Rain must not pass between the back plate of a robot's camera head and the cover that slides over it. Measured from the neck's top, the cover is 230 mm wide inside and runs from 6 to 129 mm high, with R8 upper and R4 lower corners; the back plate is 3 mm thick and 218 mm wide up to 14 mm, then 225.6 mm wide up to its top edge at 126.8, with R5.8 corners, which leaves 2.2 mm round its upper part. Light bars begin 5.5 mm ahead of the plate's rear face, the cover is taken off for service, and 100 seals a year are needed.

The gap is small and has to close again after each service, so the seal is soft foam, laser-cut as one arch. One piece has no joints at the upper corners, where water would collect.

It is 3 mm thick round the sides and top. In the 2.2 mm gap it is squeezed by 0.8 mm, about a quarter, which closes it yet still lets the cover slide over.

Below 14 mm the plate is narrower, so the two legs widen inward to 6.8 mm and fill the step. They reach down to 5.2 mm, so the cover's lower flange squeezes their ends by the same 0.8 mm.

Front to back it measures 5 mm. That covers the plate's whole 3 mm edge for the adhesive, and stops 0.5 mm short of the light bars.

The model, in build123d:

```python
"""Head back seal."""

from functools import cache
from build123d import *

SHEET = 2
HEAD_W = 234
HEAD_LOW = 4
HEAD_TOP = 131
HEAD_R = 10
HEAD_FOOT_R = 6
HEAD_BASE_HALF = 109
HEAD_BASE_T = 3
HEAD_SEAL, HEAD_SEAL_SET, HEAD_SEAL_W = 3, 2.2, 5  # as cut, as squeezed, wide
HEAD_BASE_Z = HEAD_LOW + SHEET
Y = Vector(0, 1, 0)


def head_outline(inset=0):
    with BuildSketch(Plane.XZ) as outline:
        with Locations((0, (HEAD_LOW + HEAD_TOP) / 2)):
            Rectangle(HEAD_W - 2 * inset, HEAD_TOP - HEAD_LOW - 2 * inset)
        fillet(outline.vertices().group_by(Axis.Y)[-1], HEAD_R - inset)
        fillet(outline.vertices().group_by(Axis.Y)[0], HEAD_FOOT_R - inset)
    return outline.sketch


BACK_RISE = 2 * HEAD_BASE_T + 2  # the back widens above its bend


def head_back():
    with BuildSketch(Plane.XZ) as back:
        add(Plane.XZ.to_local_coords(head_outline(SHEET + HEAD_SEAL_SET)))
        Rectangle(HEAD_W, 2 * (HEAD_BASE_Z + BACK_RISE), mode=Mode.SUBTRACT)
    return back.sketch


@cache
def make_head_back_seal():  # round the edge of the head's back, under the hood
    with BuildPart() as seal:
        extrude(head_outline(SHEET + HEAD_SEAL_SET - HEAD_SEAL) - head_back(), amount=HEAD_SEAL_W, dir=-Y)
        Box(2 * HEAD_BASE_HALF, 2 * HEAD_SEAL_W, 2 * (HEAD_BASE_Z + BACK_RISE), mode=Mode.SUBTRACT)
    return seal.part


result = make_head_back_seal()
```
